This is the long wall of a truck's battery case, and the case is also the truck's counterweight: filled, it must weigh at least 900 kg. The cells weigh 624 kg and the case's other pieces about 73 kg. Two walls stand on the case's floor, between end plates 1216 mm apart, and the case may be 310 mm deep outside. The cells fill 272 mm of that depth. Counted from the floor's top, their links reach up to 773 mm and a plastic console begins at 828 mm. The case is lifted by its end plates. The cells are sealed gel cells, used indoors. We need 200 walls a year.

Weight sets the thickness, not strength. The two walls must bring 900 - 624 - 73 = 203 kg, or 102 kg each. A plate of 1216 x 816 mm weighs 7.8 kg per millimetre of thickness, so 13 mm falls just short. I take 15 mm, which gives 117 kg each and a full case of about 930 kg.

Two such walls leave 280 mm inside the 310 mm case, so the cells keep 4 mm on each side. The height of 816 mm ends 43 mm above the links, which shields them, and 12 mm under the console.

The wall is a plain rectangle of S235, cut from plate and welded to floor and ends. It has no holes, since the case is lifted by its ends. Mild steel is enough for ballast and welds easily.

The part in CadQuery (millimetres):

```python
"""Battery side. X runs along the wall, Y is the height above the ground: the top of the case's floor lies at Y = 292."""

import cadquery as cq

HALF = 620
BASE_TOP = 260
PLATE = 20
SKIRT_T = 12
INSIDE = HALF - SKIRT_T
WAIST = 1120
BATTERY_Z = BASE_TOP + PLATE
CASE_SIDE_T = 15
CASE_FLOOR_T = 12
PACKER_Z = BATTERY_Z + CASE_FLOOR_T

height = WAIST - 12 - PACKER_Z

result = cq.Workplane("XY", origin=(0, PACKER_Z, 0)).box(
    2 * INSIDE, height, CASE_SIDE_T, centered=(True, False, True)
)
```
